A coil spring that lets a track idler recoil pushes back against this part with 15 kN at rest and 23 kN at its stop, in a muddy track frame; the mower has two, so 240 a year. The spring is 90 mm outside and 54 mm inside, and an M20 stem on its axis slides through the part to a nut behind it. From that axis, 8 mm cheeks that pass the thrust to the frame have their inner faces 73.6 mm to each side, and the frame's cover is 48 mm above.

This is a short beam between two cheeks, loaded in the middle by a ring. Half the 23 kN acts on each side, about 23 mm from the axis, and the cheeks' middles are 77.6 mm out, so the bending moment is 0.63 kN m.

The stem needs a 21 mm hole just where that moment peaks. A plate 90 mm high has 69 mm left there; at 20 mm thick it sees 137 MPa. A 12 mm plate would see 380 MPa and yield.

A flat rectangle does all of this, so it is laser cut from S355 and welded between the cheeks, 147.2 mm wide. Its 90 mm height backs the whole spring and stays 3 mm under the cover.

The part in FreeCAD (millimetres):

```python
"""Spring seat. Drawn from the ground, 205 below the spring's axis: y is up, and z points forward, from the nut's face to the spring's."""

import FreeCAD as App
import Part
from FreeCAD import Vector

CLEAR = {3: 3.4, 4: 4.5, 5: 5.5, 6: 6.6, 8: 9, 10: 11, 12: 13.5, 14: 15.5, 16: 17.5, 20: 21}  # ISO 273
FRAME_W = 164
SPRING_Z = 205
SEAT_T = 20
SEAT_Z = (160, 250)
SEAT_CHEEK_T = 8


def holes(d, points, depth):
    return [Part.makeCylinder(d / 2, depth, Vector(x, y, 0)) for x, y in points]


SEAT_W = FRAME_W - 0.8 - 2 * SEAT_CHEEK_T

seat = Part.makeBox(SEAT_W, SEAT_Z[1] - SEAT_Z[0], SEAT_T, Vector(-SEAT_W / 2, SEAT_Z[0], 0))
corners = [
    e for e in seat.Edges
    if e.BoundBox.ZLength > SEAT_T / 2
]
seat = seat.makeFillet(1.5, corners)
seat = seat.cut(holes(CLEAR[20], [(0, SPRING_Z)], SEAT_T))

result = seat.Solids[0]
Part.show(result)
```
